This carriage joins four guide blocks, a ball nut and a mounted load on a linear axis; we need 600 a year. Take z = 0 at the block tops, x across and y along from the middle. Blocks are 34 × 57 mm, centred at x = ±36, y = ±44, with M4 threads on 26 mm squares. The 16 mm screw runs at z = −2; its nut has a 28 mm body 47 mm long and a flange with M5 holes on a 38 mm circle. Base walls stand from x = ±56 to ±60, up to z = 20, and the base floor rises to z = −24. A fixed cover, 106 mm wide, fills z = 32 to 34 along the whole axis. The load sits at z = 40 on M5 screws at x = ±62.5, y = ±40, with 5 mm dowels at x = ±62.5, y = 0. A sensor flag mounts on one side, against a face at x = −70, with two M3 screws at y = ±8, z = 32. Peak thrust is 1,080 N; each side of the load pulls up to 130 N.

The load must pass round a fixed cover, so the carriage has a low body and two raised ears. The body's top is at z = 29, 3 mm below the cover. The ears begin at x = ±55, 2 mm outside the cover, and clear the base walls by 1.5 mm.

I mill it from 6061 block: the nut housing exists only at one end, so an extruded shape would still need heavy machining. A length of 146 mm just covers the two rows of blocks.

The housing is 37 mm wide and 35 mm long, fitting between the blocks. Its 28.05 mm bore locates the nut, and four M5 threads take the flange. A 30 mm slot clears the rest of the nut and the screw.

Each ear joins the body over a 7.5 mm high neck. With 130 N acting 7.5 mm out, 975 / (146 × 7.5² / 6) gives 0.7 MPa. Two M3 threads on one ear hold the sensor flag.

The part in CadQuery (millimetres):

```python
"""Slider. Here z = 0 is the underside of the base, 36 mm below the block tops."""

import math
import cadquery as cq

WALL_H = 56
SEAT_H = 12
GUIDE_U = 36
BLOCK, BLOCK_HOLES, BLOCK_V = (34, 57, 24), 26, 44  # HIWIN EGH15CA
AXIS_W = 34
NUT_D = 28
NUT_CIRCLE = 38
SLIDER_L, SLIDER_U, SLIDER_TOP, EAR_U, EAR_TOP, EAR_HOLES = 146, 55, 65, 70, 76, (125, 80)
FLAG_HOLES = 16
FLAG_W = 68
CLEAR = {3: 3.4, 4: 4.5, 5: 5.5, 6: 6.6, 8: 9, 10: 11}
SINK = {3: 6.5, 4: 8, 5: 9.5, 6: 11, 8: 14, 10: 18}
PITCH = {3: 0.5, 4: 0.7, 5: 0.8, 6: 1, 8: 1.25, 10: 1.5, 12: 1.75, 16: 2}
PRESS_D = 4.97
BOTH = (-1, 1)


def grid(a, b=None, at=(0, 0)):
    """The four corners of a hole pattern."""
    return [(at[0] + i * a / 2, at[1] + j * (a if b is None else b) / 2) for i in BOTH for j in BOTH]


def tapped(body, m, face, points, depth):
    """Blind threads, drilled three pitches deeper."""
    drill = (m - PITCH[m]) / 2
    bottom = depth + 3 * PITCH[m]
    tip = bottom + drill * math.tan(math.radians(20))
    thread = (
        cq.Workplane("XZ")
        .polyline([(0, 0), (m / 2, 0), (m / 2, -depth), (drill, -depth), (drill, -bottom), (0, -tip)])
        .close()
        .revolve(360, (0, 0), (0, 1))
        .val()
    )
    return body.copyWorkplane(face).pushPoints(points).cutEach(lambda loc: thread.moved(loc), True)


BLOCK_TOP = SEAT_H + BLOCK[2]
BLOCK_SCREWS = [p for centre in grid(2 * GUIDE_U, 2 * BLOCK_V) for p in grid(BLOCK_HOLES, at=centre)]
EAR_PINS = [(s * EAR_HOLES[0] / 2, 0) for s in BOTH]


def make_slider():
    end, housing, wing = SLIDER_L / 2, GUIDE_U - BLOCK[0] / 2 - 0.5, WALL_H + 1.5
    nut_face = cq.Workplane("ZX", origin=(0, end, AXIS_W))
    top = cq.Workplane("XY", origin=(0, 0, SLIDER_TOP))
    ear_top = cq.Workplane("XY", origin=(0, 0, EAR_TOP))
    flag_face = cq.Workplane("ZY", origin=(-EAR_U, 0, FLAG_W))

    side = [(SLIDER_U, BLOCK_TOP), (SLIDER_U, wing), (EAR_U, wing), (EAR_U, EAR_TOP), (SLIDER_U, EAR_TOP), (SLIDER_U, SLIDER_TOP)]
    part = cq.Workplane("XZ").polyline(side + [(-u, w) for u, w in side[::-1]]).close().extrude(end, both=True)
    part = part.union(
        cq.Workplane("XY", origin=(0, end - 35 / 2, 15)).box(2 * housing, 35, BLOCK_TOP - 15, centered=(True, True, False))
    )
    part = part.cut(
        cq.Workplane("XY", origin=(0, -end, BLOCK_TOP))
        .box(NUT_D + 2, 2 * (SLIDER_L - 35), AXIS_W + NUT_D / 2 + 1 - BLOCK_TOP, centered=(True, True, False))
        .edges("|Z")
        .fillet(5.5)
    )
    part = part.copyWorkplane(nut_face).pushPoints([(0, 0)]).hole(NUT_D + 0.05, 41)
    part = tapped(part, 5, nut_face, grid(NUT_CIRCLE / math.sqrt(2)), 12)
    part = part.copyWorkplane(top).pushPoints(BLOCK_SCREWS).cboreHole(CLEAR[4], SINK[4], 4.5, SLIDER_TOP - BLOCK_TOP)
    part = part.copyWorkplane(ear_top).pushPoints(grid(*EAR_HOLES)).hole(5, EAR_TOP - wing)
    part = part.copyWorkplane(ear_top).pushPoints(EAR_PINS).hole(PRESS_D, EAR_TOP - wing)
    return tapped(part, 3, flag_face, [(0, s * FLAG_HOLES / 2) for s in BOTH], 7)


result = make_slider()
```
